Job: locate a battery on the floor of a small robot, so that it can't slide forward or back when the robot hits something.

Datum: the floor's top, under the battery's centre; x across, y rearward.

- Battery: 200 (x) × 120 (y) × 115 mm, 3.4 kg. Its size varies, so leave 2 mm at each end for foam pads, 90 × 20 mm, that are stuck to your piece.
- A strap, 50 mm wide and centred at y −8, goes over the battery. Its feet reach x ±121 and land on your piece. Four M4 screws go through both into the floor, at x ±112, y −20 and +4.
- Belt drives fill the space beyond x ±108 from y +23 rearward. Ahead and behind there are 8 mm free.

Allow for a 3 g knock, about 100 N along y. Dry inside, up to 50 °C. 200 a year.

The strap holds the battery down and sideways, so this piece only has to stop it along y. A flat sheet with a lip bent up at each end does that: 1.5 mm 5052, laser cut, two bends.

The lips' inner faces are 62 mm from the centre, which leaves the 2 mm for foam. They are 25 mm high, so a 20 mm pad fits above the bend, and 160 mm wide. In the 3 g knock 100 N acts about 14 mm up: 1.4 N m on a section of 160 × 1.5 mm, or 23 MPa. That is far below yield.

Two ears, 50 mm wide, reach out to x ±121 under the strap's feet, with 4.5 mm holes for the shared screws. No other fastening is needed. They end at y +17, clear of the belts. A window of 160 × 70 mm takes out metal that carries nothing, and the lips' corners are rounded for the hands that lift the battery.

The part in build123d (millimetres):

```python
"""Battery tray."""

import math
from build123d import *

gasket_t = 2
battery_w = 200
battery_l = 120
battery_y = -192
cradle_t = 1.5
cradle_lip = 25
cradle_lip_w = 160
cradle_window = (160, 70, 8)
strap_w, strap_y, strap_foot = 50, -200, 121
CLEAR = {3: 3.4, 4: 4.5, 5: 5.5, 6: 6.6, 8: 9, 10: 10.5}


def grid(x, y, at=(0, 0)):
    """The corners of a rectangle, or the ends of a line, about a point."""
    return [(at[0] + u, at[1] + v) for v in sorted({-y, y}) for u in sorted({-x, x}, reverse=True)]


def moved(spots, u, v):
    return [(x + u, y + v) for x, y in spots]


strap_screws = grid(112, 12, (0, strap_y))
LEFT = Plane.YZ
CUT = Mode.SUBTRACT


def outline(corners, on=Plane.XY):
    """A closed sketch through (u, v) or (u, v, corner radius)."""
    with BuildSketch() as sketch:
        Polygon(*[corner[:2] for corner in corners], align=None)
        for u, v, radius in (corner for corner in corners if len(corner) == 3):
            fillet(sketch.vertices().sort_by_distance((u, v, 0))[0], radius)
    return on * sketch.sketch


def top_edges(part):
    return part.edges().group_by(Axis.Z)[-1]


def angle_section(u0, u1, v0, v1, t, on):
    """Sheet that runs at v0 from u0 out to u1, and is bent there to reach v1; the inside radius is t."""
    du, dv = math.copysign(t, u1 - u0), math.copysign(t, v1 - v0)
    return outline([(u0, v0), (u1, v0, 2 * t), (u1, v1), (u1 - du, v1), (u1 - du, v0 + dv, t), (u0, v0 + dv)], on)


cradle_l, cradle_out = battery_l - 6, battery_l / 2 + gasket_t + cradle_t


def cradle_plan():
    with BuildSketch() as plan:
        RectangleRounded(battery_w, cradle_l, 5)
        with Locations((0, strap_y - battery_y)):
            RectangleRounded(2 * strap_foot, strap_w, 3)
        RectangleRounded(*cradle_window, mode=CUT)
        with Locations(*moved(strap_screws, 0, -battery_y)):
            Circle(CLEAR[4] / 2, mode=CUT)
    return plan.sketch


with BuildPart() as cradle:
    extrude(cradle_plan(), cradle_t)
    for end in (1, -1):
        extrude(angle_section(end * cradle_l / 2, end * cradle_out, 0, cradle_lip, cradle_t, LEFT), cradle_lip_w / 2, both=True)
    fillet(top_edges(cradle).filter_by(Axis.Y), 3)

result = cradle.part
```
